The hub is the driven core of a small overload clutch on a toy's crankshaft, a 2 mm hexagon bar. Distances run along the bar from the middle between two eccentrics, whose inner ends must be held at −9.6 and +9.6 mm. A drive gear turns freely on the hub from 3.6 to 9.6 mm, in a bore that tapers from 4.65 to 4.53 mm. A sliding plate with a 4.8 mm bore lies at 2 to 3.6 mm. Its two dogs, 2.4 mm wide between radii of 4.4 and 6.1 mm, reach back to −5.2 mm and must pass their torque to the hub while sliding 0.4 mm. A spring of 5.4 mm inside diameter pushes the plate with 3 N and needs a seat at −3.5 mm. The clutch slips near 20 mN·m; a circuit board lies 7.9 mm from the axis. Output is 100,000 a year.

Gear and plate both slide on this piece, often dry, so it is acetal. One moulding serves as bearing, spring seat, torque drive and spacer.

It is 19.2 mm long, so the eccentrics simply butt on its ends. The sleeve is 4.7 mm across at the flange and tapers by 0.6° a side, which frees it from the mould and follows the gear's bore with 0.1 mm of play.

The flange, 12.6 mm across and 1.4 mm thick, starts at −3.5 mm as the spring's seat. Two notches in its edge, 2.5 mm wide, let the dogs slide. At 20 mN·m each dog presses with 20 / 5.25 / 2 = 1.9 N.

The hexagon bore is formed by two pins that meet at the flange. The short side is 2.06 mm across its flats all along, and carries the torque. The long side opens to 2.33 mm so that its pin draws out, and still leaves 0.87 mm of wall over the corners.

The model, in build123d:

```python
"""Clutch hub. It is keyed to the crankshaft and spaces the eccentrics; z runs along the bar from the middle between them."""

import math
from build123d import *

FINE_DRAFT = 0.6
PLAY, LEAD_IN = 0.2, 0.3
KEY_PLAY = 0.06
CRANK_AF = 2
JOURNAL_X = 9.6
CLUTCH_R = 6.3
SLEEVE_D, CLUTCH_FLANGE_X, DOG_R, DOG_W = 4.7, (-4.9, -3.5), 4.4, 2.4  # the hub, and the two dogs by which the plate slides in its flange


def tan(degrees):
    return math.tan(math.radians(degrees))


def polar(r, degrees):
    return r * math.cos(math.radians(degrees)), r * math.sin(math.radians(degrees))


def outline(points):
    return Face(Wire.make_polygon(points))


def peg(x, y, z0, z1, d, draft=FINE_DRAFT):
    """A boss or core pin that is d across at z0 and narrows toward z1."""
    at, h = Plane((x, y, z0), x_dir=(1, 0, 0), z_dir=(0, 0, z1 - z0)), abs(z1 - z0)
    return Solid.make_cone(d / 2, d / 2 - h * tan(draft), h, at) if draft else Solid.make_cylinder(d / 2, h, at)


def prism(sides, across, z0, z1, draft=0):
    """A hexagon or square on the z axis, that is so wide across its flats at z0 and narrows toward z1."""
    corner = across / 2 / math.cos(math.pi / sides)
    face = outline([(*polar(corner, 360 * (k + 0.5) / sides + 90), z0) for k in range(sides)])
    face = face if z1 > z0 else -face
    return Solid.extrude_taper(face, (0, 0, z1 - z0), draft) if draft else Solid.extrude(face, (0, 0, z1 - z0))


def keyed_bore(sides, across, z0, z1):
    """The hole for a hexagon or square, from its mouth at z0, with a lead-in, to z1."""
    return prism(sides, across, z0, z1).fuse(peg(0, 0, z0, z0 + math.copysign(2 * LEAD_IN, z1 - z0), across + 3 * LEAD_IN, 45))


def block(xs, ys, z0, z1, draft=FINE_DRAFT, r=0):
    """A rib, pad or pocket that fills xs and ys at z0 and narrows toward z1; r rounds its corners."""
    at = Plane((sum(xs) / 2, sum(ys) / 2, z0), x_dir=(1, 0, 0), z_dir=(0, 0, z1 - z0))
    w, l = abs(xs[1] - xs[0]) / 2, abs(ys[1] - ys[0]) / 2
    face = outline([(-w, -l), (w, -l), (w, l), (-w, l)])
    face = at * (face.fillet_2d(r, face.vertices()) if r else face)
    return Solid.extrude_taper(face, (0, 0, z1 - z0), draft) if draft else Solid.extrude(face, (0, 0, z1 - z0))


def dogs(z0, z1, more=0):
    """The plate's two dogs; with more, their notches in the hub's flange."""
    return [block((-DOG_W / 2 - more, DOG_W / 2 + more), (k * (DOG_R - more), k * (CLUTCH_R - PLAY + 5 * more)), z0, z1, 0 if more else FINE_DRAFT) for k in (1, -1)]


low, high = CLUTCH_FLANGE_X
with BuildPart() as hub:
    add([peg(0, 0, low, high, 2 * CLUTCH_R, 0), peg(0, 0, high, JOURNAL_X, SLEEVE_D), peg(0, 0, low, -JOURNAL_X, SLEEVE_D)])
    add(dogs(low, high, 0.05), mode=Mode.SUBTRACT)
    add([keyed_bore(6, CRANK_AF + KEY_PLAY, -JOURNAL_X, high), prism(6, CRANK_AF + KEY_PLAY, high, JOURNAL_X, -FINE_DRAFT)], mode=Mode.SUBTRACT)

result = hub.part
```
